We need the backbone of a gantry robot's upright axis, 200 a year, for a dry hall.

Datum: the guide rail's underside, its centreline x = 0, and y = 0 at the lower end, where a 5 mm cap comes first. A motor plate closes the top at y = 420.

- Rail: 24 wide, M4 screws every 40 mm from y = 52.5 to 332.5. Its block is 40 wide and runs 3 mm above the datum.
- Two screw supports, 51.92 wide, with M3 threads in both flanks at y = 15 and 366.5, heights 7 and 27.
- Carriage: 50 wide up to height 38, then 72 wide. A switch flag passes at x = -36.
- Back plate: M5 screws reaching in 6 mm at x = ±20, y = 50, 102, 162, 222; 4 mm pins at x = ±20, y = 132.
- Back, M3: (-20, 288), (-20, 388), (7, 362), (7, 392). M4 earth: (0, 405).
- Switches slide along the side on M3 square nuts, 5.5 × 1.8.

Loads: 535 N along the screw; from the tool 19 N·m, or 69 N·m about the rail in a crash.

Everything here wants the same section over the full length, so I use a 6063-T6 extrusion. It is sawn 1 mm over length, then milled at the seats and at the ends, to 415 mm, and anodised. The oxide insulates and would cut off the M4 earth point, so I have its thread and a 10 mm circle round it on the back masked. The ring of an M4 lug, about 8 mm across, then lies on bare metal, which needs no other coat in a dry hall.

It is a channel 66 mm wide and 44 mm high. The floor is 7 mm thick: the M5 screws reach in 6 mm and stay clear of the block. In a crash the rail levers about 69/(2 × 0.012) N, or 2.9 kN, onto each of two M4 screws, so their threads run right through the floor. Two low ribs flank the rail. The right one locates it, and the left one is cut back 0.5 mm so that it can't pinch.

The walls are milled to 52 mm apart, which leaves 0.08 mm in all around the supports and 1 mm on each side of the carriage. They stop at height 37, 1 mm under the carriage's wings.

A nut slot runs along each wall, with a 3.4 mm mouth and 5.9 mm of room behind it. The support screws' heads are sunk 5 mm into the walls, so they don't stand out at the sides. That leaves only 2 mm under each head. If the four screws of one support take all the thrust, their holes see 535/(4 × 3 × 2) = 22 MPa.

CAD program (build123d, mm):

```python
"""Z body. Here z = 0 is its back, 7 mm below the rail's underside, from which the brief counts heights; x and y are the brief's."""

import math
from typing import NamedTuple
from build123d import *

UP, DOWN, AHEAD, BACK, RIGHT, LEFT = (0, 0, 1), (0, 0, -1), (0, 1, 0), (0, -1, 0), (1, 0, 0), (-1, 0, 0)
HANGS = (Align.CENTER, Align.CENTER, Align.MAX)
PITCH = {2.5: 0.45, 3: 0.5, 4: 0.7, 5: 0.8, 6: 1, 8: 1, 12: 1}  # M8 and M12 are fine threads
CLEARANCE = {2.5: 2.9, 3: 3.4, 4: 4.5, 5: 5.5, 6: 6.6}
COUNTERBORE = {2.5: 5, 3: 6, 4: 8, 5: 9, 6: 11}
DOWEL_LENGTH = 10
DOWEL_TIGHT = 3.98
DOWEL_FREE = 4.03
LEAD_IN = 0.5
RAIL_ROOM = 0.5  # the right shoulder sets the rail; the left one is cut back, so that it can't pinch
SLOT_MOUTH, SLOT_LIP, SLOT_ROOM = 3.4, 1.5, 5.9  # side slot for DIN 562 M3


class Wide:
    """The 102 mm module: both base modules and the beam."""
    prefix = ""
    half, wall_top, wall_inside, foot_chamfer = 51, 44, 40.5, 4
    slot_z, slot_depth, side_lines = 28, 4, (11, 18, 22)
    seat, seat_edge, rib, trough = 9, 35, (18, 20.5, 10.5), 5.5  # rib: from, to, top
    cover_half, cover_low, cover_edge, crown, cover_wall, cover_line = 39.5, 56.5, 60, 65.5, 1.8, 28.5
    cover_rib, cover_ribs = 3.5, (25.2, 32.2)
    pad, pad_half, cover_screw_x, cover_screw_seat = 62, 15, 10.5, 64
    cover_screw_tail, cover_screw_housing = 14, -10
    cap, cap_screws = 7, [(43.5, 26.5), (23.5, 6)]
    tail, housing, mount, tail_half, housing_half = 18, 28, 54, 39, 36.5
    ledge = (14, 54.5)  # the housing carries the cover on a ledge, under which the carriage runs: long, underside
    tail_shoulder, housing_shoulder, relief, hold_x, hold_seat = 38, 50, (44, 2), 31, 17
    tail_hold, housing_hold, housing_dowel = 8, 10, 19
    mount_screws, mount_dowel, mount_grip, mount_low = [(30, 24), (30, 46)], (30, 35), 32, 4.5
    mount_relief = (0.5, 12)  # the mount seats on the housing alone, clear of the body's end: deep, top
    carriage, carriage_half, ear_inside, ear_top, deck, wing, belly_half = 110, 50, 40.5, 68, 53, 45, 39
    ear_holes, ear_spare = (44.5, 46), -8
    flag_y, flag_screws, flag_length, flag_sheet = 28, (8, 62), 30, 1.5
    keel_half, keel, grease, nipple = 13, 16.5, (-25, 49), 5  # the blocks bear on the keel's flanks
    rails, rail, rail_pitch, rail_screw = (-26.5, 26.5), (12, 8), 25, 3  # MGN12
    blocks, block, block_holes = (-25, 32), (27, 45.4, 13), 20  # MGN12H
    axis, screw, lead, screw_bore = 35, 16, 20, 20
    nut, nut_flange, nut_circle = (28, 47), (48, 40, 10), 38  # DIN 69051 flange: across, flats, thick
    nut_screw, nut_turns, nut_spare = 5, (0, 45, 135, 180), (225, 315)  # the two lowest holes lie beside the keel and stay empty
    fixed, floating, clip, shaft_end = (12, 28, 8), (10, 26, 8), 8, 10  # 7001 and 6000
    room, retainer_circle, retainer_turn, mount_bore = 44, 36, 45, 36
    coupling, clamp, clamp_x, clamp_seat = (30, 30, 10), 3, 10.5, 4  # across, long, hub
    bumper, bumper_stud, bumper_pocket = (14, 20, 12), 4, 18  # across, long, stroke
    tail_bumper, housing_bumper = (32, 31), (22, 42)  # on the carriage's two ends
    frame, pilot, motor_circle, motor_screw, motor_turns = 60, (50, 3), 70, 5, (45, 135, 225, 315)  # 60 mm servo face
    shaft, motor_flange, motor_foot = (14, 30), 8, 0


class Slim:
    """The 66 mm upright module."""
    prefix = "Z "
    half, wall_top, wall_inside, foot_chamfer = 33, 44, 26, 1.5
    slot_z, slot_depth, side_lines = 34, 4.5, (22,)
    seat, rib = 7, (12, 14.5, 8.5)
    cover_half, cover_low, cover_edge, crown, cover_wall, cover_line = 27, 53, 59.5, 61, 1.5, 12
    cover_rib, cover_ribs = 5, (23.5,)
    pad, pad_half, cover_screw_x, cover_screw_seat = 58, 11, 7.5, 59.5  # the heads stay under the tool face
    cover_screw_tail, cover_screw_housing = 10.5, 14.5
    cap, cap_screws = 5, [(19, 45), (9, 16)]
    tail, housing, mount = 21, 61, 10
    tail_half = housing_half = 25.96
    tail_shoulder = housing_shoulder = 52
    relief, side_screws, side_seat, tail_hold, housing_hold = (31, 2), (14, 34), 28, 10, 7.5
    mount_screws, mount_dowel, mount_grip = [(20, 15), (21, 48)], (21, 26), 5
    carriage, carriage_half, ear_inside, ear_top, deck, wing, belly_half = 66, 36, 28, 63, 52, 45, 25
    ear_holes = (32, 23)
    flag_screws, flag_length, flag_sheet = (15.5, 49), 60, 1
    grease, nipple = (-4, 48.5), 4
    rails, rail, rail_pitch, rail_screw = (0,), (24, 8.5), 40, 4  # MGW12
    blocks, block, block_holes = (3,), (40, 60.4, 14), 28  # MGW12H
    axis, screw, lead, screw_bore = 38, 12, 10, 15
    nut, nut_flange, nut_circle = (22, 25), (37, 24, 8), 29
    nut_screw, nut_turns, nut_spare = 4, (30, 150, 210, 330), ()
    fixed, floating, clip, shaft_end = (8, 22, 7), (8, 22, 7), 6, 6  # 708 and 608
    room, retainer_circle, retainer_turn, mount_bore = 37, 30, 0, 24
    coupling, clamp, clamp_x, clamp_seat = (20, 26, 9), 2.5, 6.8, 3
    bumper, bumper_stud, tail_bumper, housing_bumper = (8, 5, 3), 3, (21.5, 25), (21.5, 25)  # on the two supports
    frame, pilot, motor_circle, motor_screw, motor_turns = 40, (30, 2.5), 46, 4, (135, 315)  # 40 mm servo face
    shaft, motor_flange, motor_foot = (8, 25), 6, 6


SPAN = 544
BEAM_Y = 396
BEAM_Z = 139
COLUMN_X = 268
COLUMN_Z = 7
BASE_ROWS, BASE_SCREW_X, BASE_THREAD_X, BASE_DOWELS, BASE_DOWEL = range(56, 657, 150), 12.5, 37, (106, 606), 5
BEAM_HOLE_X, BEAM_SEAT, BEAM_SLOT = 41.5, 5, (27, 37)
BEAM_HOLES = {1: (448, 498), -1: (52, 102)}  # along the beam, for the left (1) and the right (-1) upright
BEAM_DOWEL, MOTOR_POCKET = (BEAM_HOLE_X, sum(BEAM_HOLES[1]) / 2), (446, 594, 68, 4, 6.5)  # the motor slides out of the beam's end
ADAPTER = 12
ADAPTER_SCREWS = (-82, -30, 30, 90)
ADAPTER_SCREW_X = 20
COLUMN_Y = BEAM_Y - Wide.ear_top - ADAPTER
CAP_RADIUS = 2
END_PLATE_SCREWS = [(45.5, 35.5), (45.5, 10)]
LEAD_CLIPS = {"X": (200, 320, 440, 560), "Y": (185, 280), "Z": (288, 388)}  # along the module
Z_SADDLE_X, Z_SADDLES = 7, (362, 392)  # on the column's back
BEAM_BOND = (482, 36)
COLUMN_BOND = (0, 405)  # masked for anodising: the thread and a 10 mm circle round it on the back stay bare


class Module(NamedTuple):
    """One linear module. Lengths count from the outer face of its end cap."""
    name: str
    size: type
    place: Location
    cover_end: float
    body_end: float
    rail_length: float
    stroke: float  # rated; the bumpers stand a few millimetres beyond it
    at: float  # the carriage's middle
    base: str
    slide: str
    motor_length: float = 0  # none on the idle side
    encoder: float = 0  # its cap's length
    encoder_across: float = 0

    @property
    def letter(self):
        return self.name[0]

    @property
    def housing_at(self):
        return self.cover_end - self.size.housing

    @property
    def travel(self):
        """The carriage's middle where the two pairs of bumpers first touch."""
        s = self.size
        _, long, stroke = s.bumper
        return s.cap + s.tail + long + s.carriage / 2, self.housing_at - (stroke if s is Wide else long) - s.carriage / 2

    @property
    def rail_at(self):
        return (self.size.cap + self.size.tail + self.housing_at - self.rail_length) / 2


Y = Module("Y", Wide, Plane((SPAN, BEAM_Y, BEAM_Z), UP, BACK).location, 451, 584, 395, 250, SPAN - COLUMN_X, "bridge", "column", 71, 20, 44)
Z = Module("Z", Slim, Plane((COLUMN_X, COLUMN_Y, COLUMN_Z), RIGHT, BACK).location, 420, 420, 330, 250, 299, "column", "tool slide", 111, 36, 40)


class Holes(NamedTuple):
    """Like holes: their mouths, the way into the metal, and the depth of the full diameter."""
    name: str
    at: list
    way: tuple
    d: float
    depth: float
    kind: str = "drill"  # or tap, ream
    blind: bool = False
    counterbore: tuple = (0, 0)
    countersink: float = 0

    @property
    def drill_d(self):
        return {"drill": self.d, "tap": self.d - PITCH.get(self.d, 0), "ream": round(self.d) - 0.2}[self.kind]

    @property
    def drill_depth(self):
        return self.depth + self.blind * (2 * PITCH[self.d] if self.kind == "tap" else 1)

    def seats(self, below=None):
        """A place in each hole with z out of it: where the screw's head bears, or so far below the mouth."""
        below = self.counterbore[1] if below is None else below
        return [Plane(Vector(p) + Vector(self.way) * below, AHEAD if self.way[0] else RIGHT, -Vector(self.way)).location for p in self.at]


def tapped(name, at, way, d, depth, blind=True):
    return Holes(name, at, way, d, depth, "tap", blind)


def cleared(name, at, way, d, depth, grip=None):
    """Clearance holes, counterbored to leave the grip under the head."""
    return Holes(name, at, way, CLEARANCE[d], depth, counterbore=(COUNTERBORE[d], depth - grip) if grip and grip < depth else (0, 0))


def dowelled(name, at, way, d, through=None):
    """Reamed, with a lead-in where the pin enters. A pressed pin stops on the end of its hole."""
    return Holes(name, at, way, d, through or DOWEL_LENGTH / 2 + 0.5 * (d != DOWEL_TIGHT), "ream", not through, countersink=round(d) + 2 * LEAD_IN)


def both(points):
    """The points and their mirror images across x = 0."""
    return [(side * x, *rest) for side in (-1, 1) for x, *rest in points[::side]]


def drill(patterns):
    """Cuts hole patterns into the part that is being built."""
    for h in patterns.values():
        with Locations(*h.seats(0)):
            Cylinder(h.d / 2, h.depth, align=HANGS, mode=Mode.SUBTRACT)
            if h.blind:
                Cylinder(h.drill_d / 2, h.drill_depth, align=HANGS, mode=Mode.SUBTRACT)
            if h.counterbore[0]:
                Cylinder(h.counterbore[0] / 2, h.counterbore[1], align=HANGS, mode=Mode.SUBTRACT)
            if h.countersink:
                Cone(h.d / 2, h.countersink / 2, (h.countersink - h.d) / 2, align=HANGS, mode=Mode.SUBTRACT)


def table(*patterns):
    return {h.name: h for h in patterns}


def rail_holes(m):
    s, count = m.size, round(m.rail_length / m.size.rail_pitch)
    at = [(0, (m.rail_length + (2 * k + 1 - count) * s.rail_pitch) / 2, s.rail[1]) for k in range(count)]
    return table(cleared("rail", at, DOWN, s.rail_screw, s.rail[1], s.rail[1] - 4.5))


def body_holes(m):
    s = m.size
    holds = [s.cap + s.tail_hold, m.housing_at + s.housing_hold]
    along = [m.rail_at + p[1] for p in rail_holes(m)["rail"].at]
    rows = [tapped("rail", [(x, y, s.seat) for x in s.rails for y in along[::1 if x <= 0 else -1]], DOWN, s.rail_screw, s.seat, False)]
    if s is Slim:
        middle = BEAM_Z - COLUMN_Z
        return table(*rows,
                     tapped("adapter", both([(ADAPTER_SCREW_X, middle + y, s.seat) for y in ADAPTER_SCREWS]), DOWN, 5, s.seat, False),
                     dowelled("adapter dowel", both([(ADAPTER_SCREW_X, middle, 0)]), UP, DOWEL_FREE, s.seat),
                     tapped("clip", [(-ADAPTER_SCREW_X, y, 0) for y in LEAD_CLIPS["Z"]], UP, 3, s.seat, False),
                     tapped("saddle", [(Z_SADDLE_X, y, 0) for y in Z_SADDLES], UP, 3, s.seat, False),
                     tapped("earth", [(*COLUMN_BOND, 0)], UP, 4, s.seat, False),
                     *[cleared(name, [(-way[0] * s.half, y, z) for y in holds for z in s.side_screws], way, 3, s.half - s.wall_inside, s.side_seat - s.wall_inside)
                       for name, way in (("left side", RIGHT), ("right side", LEFT))])
    rows += [tapped("hold-down", both([(s.hold_x, y, s.seat) for y in holds]), DOWN, 5, s.seat, False),
             dowelled("support dowel", both([(s.hold_x, m.housing_at + s.housing_dowel, s.seat)]), DOWN, DOWEL_TIGHT),
             tapped("tail cap", both([(x, s.cap, z) for x, z in s.cap_screws]), AHEAD, 4, 10.5),
             tapped("far cap", both([(x, m.body_end, z) for x, z in (END_PLATE_SCREWS if m is Y else s.cap_screws)]), BACK, 4, 10.5)]
    if m.letter == "X":
        return table(*rows,
                     cleared("frame", both([(BASE_SCREW_X, y, s.trough) for y in BASE_ROWS]), DOWN, 5, s.trough),
                     tapped("base", both([(BASE_THREAD_X, y, 0) for y in BASE_ROWS]), UP, 6, s.seat, False),
                     dowelled("base dowel", [(0, y, 0) for y in BASE_DOWELS], UP, BASE_DOWEL, s.trough))
    return table(*rows,
                 cleared("upright", both([(BEAM_HOLE_X, y, BEAM_SEAT) for y in (*BEAM_HOLES[-1], *BEAM_HOLES[1])]), DOWN, 5, BEAM_SEAT),
                 cleared("spare", both([(BEAM_HOLE_X, y, BEAM_SEAT) for y in BEAM_SLOT]), DOWN, 5, BEAM_SEAT),
                 dowelled("upright dowel", both([(*BEAM_DOWEL, 0)]), UP, DOWEL_FREE),
                 tapped("earth", [(s.half, *BEAM_BOND)], LEFT, 4, s.half - s.wall_inside, False))


def across(y):
    """The plane of a module's section at y; a negative amount extrudes toward the motor."""
    return Plane.XZ.offset(-y)


def symmetric(half):
    """The corners of an outline from those of its right half, which rise."""
    return [*half, *[(-x, z) for x, z in reversed(half)]]


def corners(sketch, *points):
    """The sketch's vertices at these points and at their mirror images."""
    return [v for v in sketch.vertices() if any(math.dist((abs(v.X), v.Y), p) < 0.01 for p in points)]


def body_section(s, stock=0):
    """The channel, with a nut slot and fine lines in each wall. With stock it is the section as extruded."""
    lip, back, seat = s.half - SLOT_LIP, s.half - s.slot_depth, s.seat + stock
    slot = [(s.half, -SLOT_MOUTH / 2), (lip, -SLOT_MOUTH / 2), (lip, -SLOT_ROOM / 2), (back, -SLOT_ROOM / 2)]
    outside = [(s.half - s.foot_chamfer, 0), (s.half, s.foot_chamfer),
               *[p for z in s.side_lines for p in ((s.half, z - 0.6), (s.half - 0.4, z), (s.half, z + 0.6))],
               *[(x, s.slot_z + z) for x, z in slot], *[(x, s.slot_z - z) for x, z in reversed(slot)],
               (s.half, s.wall_top)]
    inner, outer, top = s.rib
    if s is Wide:
        over_blocks = s.seat + s.block[2] + 1
        inside = [(s.wall_inside + 2, s.wall_top), (s.wall_inside, s.wall_top - 2), (s.wall_inside, over_blocks + 1), (s.wall_inside + 1, over_blocks),
                  (s.wall_inside + 1, s.seat - 0.5), (s.seat_edge, s.seat - 0.5), (s.seat_edge, seat),
                  (outer + stock, seat), (outer + stock, top), (inner, top), (inner, s.trough)]
    else:
        inside = [(s.wall_inside - stock, s.wall_top), (s.wall_inside - stock, seat), (outer + stock, seat), (outer + stock, top), (inner - stock, top), (inner - stock, seat)]
    with BuildSketch() as section:
        Polygon(*symmetric(outside + inside), align=None)
        fillet(corners(section, (s.half, s.wall_top)), CAP_RADIUS)
    return section.sketch


m = Z

s = m.size
with BuildPart() as part:
    extrude(across(s.cap) * body_section(s), amount=m.body_end - s.cap, dir=AHEAD)
    with Locations((-s.rib[0] if s is Slim else RAIL_ROOM - s.rib[1], s.cap, s.seat)):
        Box(RAIL_ROOM, m.body_end, s.wall_top, align=(Align.MAX, Align.MIN, Align.MIN), mode=Mode.SUBTRACT)
    if m is Y:
        start, end, wide, floor, radius = MOTOR_POCKET
        with BuildSketch(Plane.XY.offset(floor)):
            with Locations((0, (start + end) / 2)):
                RectangleRounded(wide, end - start, radius)
        extrude(amount=s.wall_top, mode=Mode.SUBTRACT)
        with BuildSketch(Plane.XY.offset(BEAM_SEAT)):  # the heads of the beam's screws go down through the walls
            with Locations(*[p[:2] for p in body_holes(m)["upright"].at]):
                Circle(COUNTERBORE[5] / 2)
            with Locations(*both([(BEAM_HOLE_X, sum(BEAM_SLOT) / 2)])):
                SlotCenterToCenter(BEAM_SLOT[1] - BEAM_SLOT[0], COUNTERBORE[5], rotation=90)
        extrude(amount=s.wall_top, mode=Mode.SUBTRACT)
    drill(body_holes(m))

result = part.part
```
